- Floor of a vacuum gripper's chamber: it passes suction to a foam pad and limits the air lost where the pad leaks.
- Datum: centre of the plate.
- Above: a body 150 × 62 mm with a chamber 126 × 52 mm, an O-ring 2.5 mm outside the chamber's edge, and four M3 threads at x = ±70.5, y = ±18.
- Below: an adhesive foam pad of the same outline with 21 cells, seven by three, at a pitch of 18 × 19 mm. It is cut out 6.5 mm wide round the heads of the four screws, which come from below.
- Vacuum: 0.6 bar below the room's pressure, across the whole chamber when cells are open.
- With three cells open, the others should still hold at least 200 N of the 298 N they give when all are sealed.
- Cardboard dust in the air. 2,000 a year.

Each cell gets its own small hole, so that an open cell leaks only a little and the rest keep their vacuum. I choose 0.6 mm; by estimate 230 N are left with three cells open, which a test must confirm.

Cardboard dust can block so small a hole, and its cell then holds nothing, though the vacuum still reads full. With three cells open, two blocked ones leave about 204 N, but three leave only 192 N, which is too little. The holes must therefore be checked daily at first, and cleared from below with a 0.5 mm wire.

A 0.6 mm drill won't go cleanly through a thick plate. Each hole is therefore 3 mm wide for the first 2 mm from the chamber's side, and only the last 1 mm is the restrictor.

The plate is 3 mm of 5052 sheet. Over the 52 mm span, 0.06 N/mm² bends it with about 14 MPa, or 16 MPa through a row of holes, and by less than 0.05 mm, so the O-ring stays squeezed. The outline and the four 3.4 mm screw holes are blanked from sheet and the edges tumbled. The 21 holes are drilled afterwards, so tumbling can't clog them. Their wide part takes a flat-ended 3 mm cutter: the point of a common drill would reach 0.9 mm deeper and leave only about 0.3 mm of restrictor. The flat underside gives the pad's adhesive its full area.

The part in FreeCAD (millimetres):

```python
"""Suction plate. The origin is the centre of its underside, where the pad sticks; +z points to the chamber."""

import FreeCAD as App
import Part
from FreeCAD import Vector

CLEAR = {3: 3.4, 4: 4.5, 5: 5.5, 6: 6.6, 8: 9}
VACUUM_SIZE = (150, 62, 26)
SUCTION_T = 3
SUCTION_GRID = (18, 19, 7, 3)
RESTRICTOR, RESTRICTOR_LAND, SUCTION_HOLE = 0.6, 1, 3  # one to each cell: with three cells open 230 N are left, with seven 125 N
SUCTION_SCREWS = (141, 36)


def grid(dx, dy, nx=2, ny=2):
    return [(dx * (i - (nx - 1) / 2), dy * (k - (ny - 1) / 2)) for i in range(nx) for k in range(ny)]


def drill(shape, z, points, d, depth):
    return shape.cut([Part.makeCylinder(d / 2, depth, Vector(x, y, z - depth)) for x, y in points])


def suction_plate_blank():
    length, width = VACUUM_SIZE[:2]
    blank = Part.makeBox(length, width, SUCTION_T, Vector(-length / 2, -width / 2, 0))
    corners = [e for e in blank.Edges if e.BoundBox.ZLength > SUCTION_T / 2]
    blank = blank.makeFillet(2, corners)
    return drill(blank, SUCTION_T, grid(*SUCTION_SCREWS), CLEAR[3], SUCTION_T)


def make_suction_plate():
    plate = suction_plate_blank()
    plate = drill(plate, SUCTION_T, grid(*SUCTION_GRID), SUCTION_HOLE, SUCTION_T - RESTRICTOR_LAND)
    return drill(plate, SUCTION_T, grid(*SUCTION_GRID), RESTRICTOR, SUCTION_T)


result = make_suction_plate()
Part.show(result)
```
